A steel cabinet door hangs on three concealed hinges, 690 mm apart in height, and this is the door's half of one hinge. It sits in the door's folded edge (2 mm sheet, inside bend radius 2 mm) and turns through 100° on a vertical 6 mm pin, whose axis lies 6 mm from the inner faces of both skin and side; the door's gasket starts 14 mm from the side's inner face, and the body's two hinge leaves stand 15 mm apart, one below and one above, with some play needed because the three hinges never match exactly in height. The hinge is outdoors in a wet gutter, a gust on the open door loads the top one with about 830 N sideways (680 N from the door stay x 1509 / 1380, plus half of 172 N of wind), and 3000 are needed a year.

The part has to put a bore 6 mm from two faces of a folded corner, so a 12 mm square block with a central hole does it: two of its sides lie flat on skin and door side and can be welded there. It is sawn from S235 square bar, milled round along its edges with a stock cutter and drilled, which needs no tool of its own and gives a steel that welds readily to the door.

The block's edges are rounded to a 2.5 mm radius. That is more than the door's 2 mm inside bend, so the block seats on both faces instead of riding on the bend. Its width leaves 2 mm to the gasket.

At 12 mm high it has 3 mm of play between the leaves, which takes up differences between the three hinges. The 6.3 mm bore gives the 6 mm pin 0.3 mm of clearance. The thinnest walls are 2.85 mm, so 830 N pulls them with only 830 / (2 x 2.85 x 12) = 12 MPa. The bore is masked when the block is powder coated. That leaves bare steel in a wet gutter, where rust can fill the 0.3 mm of clearance and bind the pin, so the bore is packed with water-resistant grease before the pin goes in, and again at each service, when the pins are drawn one at a time and the other two hold the door.

CAD program (CadQuery, mm):

```python
"""Hinge knuckle."""

import cadquery as cq

HINGE_T = 12
HINGE_PIN = 6
HINGE_BORE = HINGE_PIN + 0.3  # masked from the powder coat, and packed with water-resistant grease
KNUCKLE_R = 2.5

result = (
    cq.Workplane("XY")
    .rect(HINGE_T, HINGE_T)
    .extrude(HINGE_T)
    .edges("|Z")
    .fillet(KNUCKLE_R)
    .faces(">Z")
    .workplane()
    .hole(HINGE_BORE)
)
```
